- Job: ties the two long beams of a welding machine's bed together and carries the tracks of a travelling column.
- Long beams: 80 wide, 120 high, inner faces 1,210 apart, tops level. Datum: front inner face and that top.
- Two track beams, each 200 wide, cross on top, centred 870 and 1,190 from the datum. Deck plates lie on the same level.
- Load: at worst 9.1 kN down at 870, all on one beam. The column moves, so sag matters.
- The floor is 172 below the top.
- The finished steel frame is stress relieved at 600 °C.
- Dry workshop, welding spatter.
- 100 a year.

The beam has to span 1,210 and stay level with its neighbours, so I use the same section as the long beams: S235 tube, 80 x 120 x 5, sawn square to 1,210 and welded in.

Taken as simply supported, the worst load gives 9.1 × 0.87 × 0.34/1.21 = 2.2 kN m. With its rounded corners the tube has a section modulus of about 60,000 mm³, so the stress is 37 MPa. Sag under the load is about 0.3 mm, and less in practice because the track beams spread it. Stiffness governs here, not strength.

Welding closes both ends. A 6 mm vent in the underside, 300 from one end, lets the air out when the frame is heated to 600 °C. It faces down, so spatter and dirt stay out. Nothing else is cut, and a saw and a drill make the part.

CAD program (CadQuery, mm):

```python
"""Cross beam, drawn along Z from its front end at z = 0. Y points up: the top is at y = 60, the underside at y = -60."""

import cadquery as cq

BED_D = 1370
BEAM_W = 80
BEAM_H = 120
BEAM_WALL = 5


def box_tube(w, h, wall, length):
    outer = cq.Workplane("XY").rect(w, h).extrude(length).edges("|Z").fillet(1.5 * wall)
    inner = (
        cq.Workplane("XY")
        .rect(w - 2 * wall, h - 2 * wall)
        .extrude(length)
        .edges("|Z")
        .fillet(0.5 * wall)
    )
    return outer.cut(inner)


part = box_tube(BEAM_W, BEAM_H, BEAM_WALL, BED_D - 2 * BEAM_W)

vent = cq.Workplane("XZ", origin=(0, -BEAM_H / 2, 300)).circle(6 / 2).extrude(-BEAM_WALL)

result = part.cut(vent)
```
